The front arms of our drone end in a motor seat with a speed controller and a radio antenna above it. I need the cover for that tip. Take the origin where the rotor's axis crosses the arm tube's, x outward, z up.

- Tube: 24 mm outside, ends at x = -2; it is glued into the seat from x = -38 to -20 and from x = -9 to -3.
- The seat's top lies at z = 0 out to x = 10, then its edge slopes to x = 20.5, z = -25. From there the motor's flat top, about 61 mm across, runs on at z = -25. A 1.1 mm silicone gasket on both works at 0.8 mm. The seat is 32 mm wide.
- M2.5 threads in the seat at x = -24 and -6, y = ±14.8.
- Controller board: upright at x = 20.5, 22 mm wide, z = -22 to 26.5.
- Lamp lens: 12 x 34 mm, facing outward at x = 28.5, centred on z = 1.
- Antenna: upright strip 10 x 49 mm at x = 19, from z = 34. It must radiate freely.

Peak lift is 44 N at x = 0, about 0.9 N m on the tube's seat. IP45. 20,000 a year.

Metal would screen the antenna, so the cover is moulded in PA6-GF30, which also has the stiffness to back the tube.

The glue in the seat carries the lift and its 0.9 N m, at no more than 0.4 MPa on two lands 24 mm wide, 18 and 6 mm long. A saddle covers the tube's upper half. The limiters stop it just at the tube's size, so it backs the tube but does not clamp it. Outboard of the saddle rises a hollow tower with 2.1 mm walls, open at the bottom for the core. It encloses the controller, then narrows into a horn that ends at z = 86, 3 mm above the antenna. A rib inside gives the antenna strip a face to be bonded to.

The lower edge follows the seat's sloping seam and the motor's top at the gasket's working gap of 0.8 mm. Four bosses have bores for steel limiters 3.6 mm across. The screws tighten on these, because nylon alone would creep and let the gasket relax.

The gasket ends at the tube's sides, and over its top the 24 mm bore lies dry on the 24 mm tube. Left open, that joint lets a jet creep along the tube to the controller, and the tip misses IP45. So once the cover is screwed down and the joint wiped with alcohol, a 2 mm fillet of neutral-cure silicone closes the saddle's mouth at x = -38. It runs over the tube and across both ends of the gasket, down to the glue in the seat. The saddle's end face is 2 mm wide, which gives the fillet its hold. It cures for a day before the arm may get wet, and is cut away and laid anew whenever the cover comes off.

The lamp window is stepped to seat the lens from outside. It faces across the draw, so the mould has one slide for it.

The part in build123d (millimetres):

```python
"""Horn cover."""

import math
from build123d import *

SIDES = (1, -1)
CUT = Mode.SUBTRACT
DRAFT, DIE_DRAFT, FINE_DRAFT = (math.tan(math.radians(a)) for a in (1, 1.5, 0.6))


def whole(half):
    """A symmetric outline from its right half."""
    return [*half, *((-p[0], *p[1:]) for p in half[::-1] if p[0])]


def oblong(u0, u1, v0, v1):
    return [(u0, v0), (u1, v0), (u1, v1), (u0, v1)]


ARM_D = 24
TUBE_END = -2
CLAMP_X, CLAMP_W, CLAMP_TOP = -38, 32, 15
CLAMP_GAP = 0.8
CLAMP_SCREWS = [(x, s * 14.8) for x in (-24, -6) for s in SIDES]
CLAMP_SEAT = 5
LIMITER_D = 3.6
LIMITER_FLANGE = 0.5
SEAT_Z = -25
SEAM = [(10, 0), (20.5, SEAT_Z)]
POST_PLAN = [(2.5, -16.5), (21.5, -16.5), (29.5, -8.5), (29.5, 8.5), (21.5, 16.5), (2.5, 16.5)]
POST_TOP = 30
TIP_WALL = 2.1
HORN_ROWS = [(27, 5.5, 22.5, 28.5, 7.5, 14), (86, 11, 23.5, 27.5, 5.5, 9.5)]  # z; x of back, shoulder and face; half widths of face and body
LAMP_X, LAMP_Z, LAMP_W, LAMP_H = 28.5, 1, 12, 34
CAP_SCREWS = [(9.5, s * 8) for s in SIDES]
COAX_X = 12
DIPOLE_X = 19


def across(axis, level):
    return {"x": Plane.YZ.offset(level), "y": Plane.XZ.offset(-level), "z": Plane.XY.offset(level)}[axis]


def outline(points, inset=0.0, r=0.0):
    """A sketch outline moved in by inset, with corners of radius r or of a point's third number."""
    corners = [Vector(p[0], p[1]) for p in points]
    hand = math.copysign(1, sum(a.cross(b).Z for a, b in zip(corners, corners[1:] + corners[:1])))
    arcs = []
    for k, (p, corner) in enumerate(zip(points, corners)):
        u, v = (corner - corners[k - 1]).normalized(), (corners[(k + 1) % len(corners)] - corner).normalized()
        turn = hand * math.atan2(u.cross(v).Z, u.dot(v))
        corner = corner + Vector(0, 0, hand).cross(u + v) * (inset / (1 + u.dot(v)))
        radius = p[2] if len(p) > 2 else r
        radius = radius and max(radius - math.copysign(1, turn) * inset, 0.5)
        run = radius * abs(math.tan(turn / 2))
        arcs.append((corner - u * run, corner + (v - u).normalized() * (radius / math.cos(turn / 2) - radius), corner + v * run) if radius else (corner,))
    edges = []
    for arc, following in zip(arcs, arcs[1:] + arcs[:1]):
        edges += [Edge.make_three_point_arc(*arc)] if len(arc) > 1 else []
        edges.append(Edge.make_line(arc[-1], following[0]))
    return Wire(edges)


def lofted(sections, r=0.0, axis="z", mode=Mode.ADD):
    """A ruled loft through sections (level, outline, inset)."""
    add(Solid.make_loft([across(axis, level) * outline(points, inset, r) for level, points, inset in sections], ruled=True), mode=mode)


def stepped(points, levels, r=0.0, axis="z", mode=Mode.ADD):
    """One outline through levels (level, inset): draft and chamfers."""
    lofted([(level, points, inset) for level, inset in levels], r, axis, mode)


def pad(points, start, end, draft=0.0, r=0.0, axis="z", mode=Mode.ADD):
    """An extrusion that narrows by its draft from start to end."""
    stepped(points, [(start, 0), (end, draft * abs(end - start))], r, axis, mode)


def revolved(profile):
    return Solid.revolve(Plane.XZ * Face(outline(profile)), 360, Axis.Z)


def turned(profile, spots=((0, 0),), axis="z", mode=Mode.ADD):
    """A revolved profile (radius, level) at each spot."""
    lay = {"x": Rot(Y=90), "y": Rot(X=-90), "z": Rot()}[axis]
    solid = revolved(profile)
    add([Pos(across(axis, 0).from_local_coords(tuple(spot))) * lay * solid for spot in spots], mode=mode)


def pegs(spots, d, start, end, draft=0.0, axis="z", mode=Mode.ADD):
    """Bosses or holes, d across at start, that narrow by their draft."""
    turned([(0, start), (d / 2, start), (d / 2 - draft * abs(end - start), end), (0, end)], spots, axis, mode)


def tube_bed(bond=0.0):
    """The bore round the tube, with a shoulder for its end."""
    turned([(0, CLAMP_X - 2), (ARM_D / 2 + bond, CLAMP_X - 2), (ARM_D / 2 + bond, TUBE_END), (ARM_D / 2 - 1.5, TUBE_END + 0.3), (ARM_D / 2 - 1.5, TUBE_END + 1.5),
            (ARM_D / 2 + 1.2, TUBE_END + 2), (ARM_D / 2 + 1.2, 7), (0, 7)], axis="x", mode=CUT)


def under_seam(lift, width, mode=Mode.ADD):
    """All that lies under the cover's seam, which runs along the seat and on over the motor's base."""
    stepped([(-90, 0), (-90, -70), (90, -70), (90, SEAT_Z), *SEAM[::-1]], [(-width, -lift), (width, -lift)], axis="y", mode=mode)


def tip_tower(horn, wall=0.0, mode=Mode.ADD):
    """The upright part of a tip's cover; with a wall, the room in it."""
    foot = SEAT_Z + CLAMP_GAP
    rows = [(z, POST_PLAN, wall + DRAFT * (z - foot)) for z in (foot - wall, CLAMP_TOP + 1 if horn else POST_TOP - wall)]
    for z, back, shoulder, face, narrow, wide in HORN_ROWS if horn else ():
        rows.append((z - wall * (z == HORN_ROWS[-1][0]), [(back, -wide), (shoulder, -wide), (face, -narrow), (face, narrow), (shoulder, wide), (back, wide)], wall))
    lofted(rows, 3.5, mode=mode)


def lamp_window(mode=Mode.ADD):
    lens = oblong(-LAMP_W / 2, LAMP_W / 2, LAMP_Z - LAMP_H / 2, LAMP_Z + LAMP_H / 2)
    stepped(lens, [(LAMP_X, -0.2), (LAMP_X + 3, -0.3)], 2, "x", mode)
    stepped(lens, [(LAMP_X - 3, 1.5), (LAMP_X + 1, 1.4)], 2, "x", mode)


horn = True

half, ear, hole = CLAMP_W / 2, CLAMP_SEAT - LIMITER_FLANGE, LIMITER_D / 2 - 0.02
with BuildPart() as cover:
    stepped(whole([(half, -4), (half - 0.3, 7.5), (8.5, CLAMP_TOP)]), [(CLAMP_X + 5, 1.5), (CLAMP_X + 7, 0), (6, 0)], 2, "x")
    turned([(0, CLAMP_X - 1), (14, CLAMP_X), (14.5, CLAMP_X + 0.6), (14.5, CLAMP_X + 8), (0, CLAMP_X + 8)], axis="x")
    tip_tower(horn)
    pegs(CLAMP_SCREWS, 6.8, 0, ear, DRAFT)
    under_seam(CLAMP_GAP, 20, CUT)
    tip_tower(horn, TIP_WALL, CUT)
    tube_bed()  # dry on the tube: a fillet of silicone closes its mouth once the cover is screwed down
    turned([(0, 0), (hole, 0), (hole, ear), (2.6, ear), (2.8, CLAMP_TOP + 1), (0, CLAMP_TOP + 1)], CLAMP_SCREWS, mode=CUT)
    lamp_window(CUT)
    if horn:  # a rib to which the dipole is bonded
        pad(oblong(DIPOLE_X - 1.6, DIPOLE_X, -8.6, 8.6), HORN_ROWS[-1][0] - 1, HORN_ROWS[-1][0] - 10, FINE_DRAFT)
    else:
        pegs(CAP_SCREWS, 2.5, POST_TOP - 3, POST_TOP + 1, mode=CUT)
        pegs([(COAX_X, 0)], 8, POST_TOP - 3, POST_TOP + 1, mode=CUT)

result = cover.part
```
